The upper end of a wafer robot's reach shaft must pass 12 N m at peak to a removable hub without any play, run in a steady bearing, and lead vacuum through its middle. It is welded to a 35 × 1.5 mm tube whose end is the datum and to a 6 mm vacuum tube that rises inside to 21 mm; the 15 × 24 × 5 mm bearing sits at 17 to 22 mm, and the hub occupies 23.5 to 38 mm and is drawn down with 9 kN by a hollow M8 × 1 bolt. The hub must come off for service and go back at the same angle, and 300 shafts are built a year.

A plain bore with a key would leave play, which the arm magnifies, so the hub sits on a ground taper of 1 in 5. The bolt pulls it tight and a puller frees it. A 3 mm key fixes the angle.

17-4PH is chosen because it bears the taper's squeeze and can be welded to both tubes. The head is turned from bar that is bought aged (H1025), with a 5 mm spigot that centres it in the shaft tube. The bearing seat and the taper are ground after welding, between centres, so that weld distortion does not reach them. The vacuum tube is welded in at the spigot's lower end, before the shaft tube goes on, so both welds lie over 22 mm from the taper and their heat does not soften it.

The taper runs from 15 mm down to 12.1 mm at the tip, at 37 mm. A 6.1 mm bore takes the vacuum tube, and the top 14 mm is opened for the M8 × 1 thread. Under the 8 mm long keyseat about 1.16 mm of wall remains over the thread. Even if all of the bolt's 9 kN passed the thinnest section, 65 mm² at the tip, the stress would be 139 MPa. The taper's squeeze is worse: at a friction of 0.12 the 9 kN wedges the hub on with 41 kN, or 72 MPa over the 13.5 mm that it grips, and this presses the wall under the keyseat together at some 430 MPa (72 × 6.96 / 1.16), twice the 205 MPa at which 304 yields. In 304 that wall could give way and pinch the bolt's thread; 17-4PH in condition H1025 yields at 1000 MPa, 2.3 times the stress. The hollow bolt is of 17-4PH too, so it goes in wet with thread lock, or the threads could gall.

The part in CadQuery (millimetres):

```python
"""Inner shaft head, of 17-4PH aged to H1025: the taper squeezes the thin wall under the keyseat."""

import cadquery as cq

BOND = 0.05  # room for adhesive, and for a spigot that is welded
SEAT_GRIP = 0.01
LEAD_IN = 0.4
BEARING_FLOAT = 0.5
STEADY_BEARING = (15, 24, 5)
SHAFT_D = 35
SHAFT_WALL = 1.5
SHAFT_HEAD_Z = 762
SPIGOT_L = 5
VACUUM_TUBE_D = 6
VACUUM_TUBE_TOP = 783
TUBE_HOLE_D = VACUUM_TUBE_D + 2 * BOND
BOLT_FLOOR_Z = VACUUM_TUBE_TOP + 2
SPIDER_Z = 777
SPIDER_LIP = 1  # the spider is the spoked plate that holds the steady bearing, which floats above this lip
STEADY_Z = SPIDER_Z + SPIDER_LIP + 2 * BEARING_FLOAT
TAPER = 5
TAPER_Z = 784.5
SHAFT_END_Z = 799
HUB_KEY = (3, 8, 1.8)
HUB_KEY_Z = 790
BOLT_D = 8


def disc(diameter, z0, z1):
    return cq.Workplane("XY").workplane(offset=z0).circle(diameter / 2).extrude(z1 - z0)


def inner_land(bearing):
    """The widest shoulder that touches only a bearing's inner ring."""
    return round(bearing[0] + 0.3 * (bearing[1] - bearing[0]), 1)


def taper_d(z):
    return round(STEADY_BEARING[0] + SEAT_GRIP - (z - TAPER_Z) / TAPER, 3)


steady_z = STEADY_Z - SHAFT_HEAD_Z
taper_z = TAPER_Z - SHAFT_HEAD_Z
end_z = SHAFT_END_Z - SHAFT_HEAD_Z

spigot = disc(SHAFT_D - 2 * SHAFT_WALL - BOND, -SPIGOT_L, 0).faces("<Z").edges().chamfer(LEAD_IN)
collar = disc(SHAFT_D, 0, 10).faces("<Z or >Z").edges().chamfer(LEAD_IN)
shoulder = disc(inner_land(STEADY_BEARING), 10, steady_z).faces(">Z").edges().chamfer(LEAD_IN)

# bearing seat and hub taper
nose = (
    cq.Workplane("XZ")
    .polyline([
        (0, steady_z),
        (taper_d(TAPER_Z) / 2, steady_z),
        (taper_d(TAPER_Z) / 2, taper_z),
        (taper_d(SHAFT_END_Z) / 2, end_z),
        (0, end_z),
    ])
    .close()
    .revolve(360, (0, 0, 0), (0, 1, 0))
)

key_width, key_length, key_depth = HUB_KEY
keyseat = (
    cq.Workplane("YZ", origin=(taper_d(HUB_KEY_Z) / 2, 0, HUB_KEY_Z - SHAFT_HEAD_Z))
    .slot2D(key_length, key_width, 90)
    .extrude(key_depth, both=True)
)

result = (
    spigot.union(collar)
    .union(shoulder)
    .union(nose)
    .cut(keyseat)
    .faces(">Z")
    .workplane()
    .cboreHole(TUBE_HOLE_D, BOLT_D, SHAFT_END_Z - BOLT_FLOOR_Z)
)
```
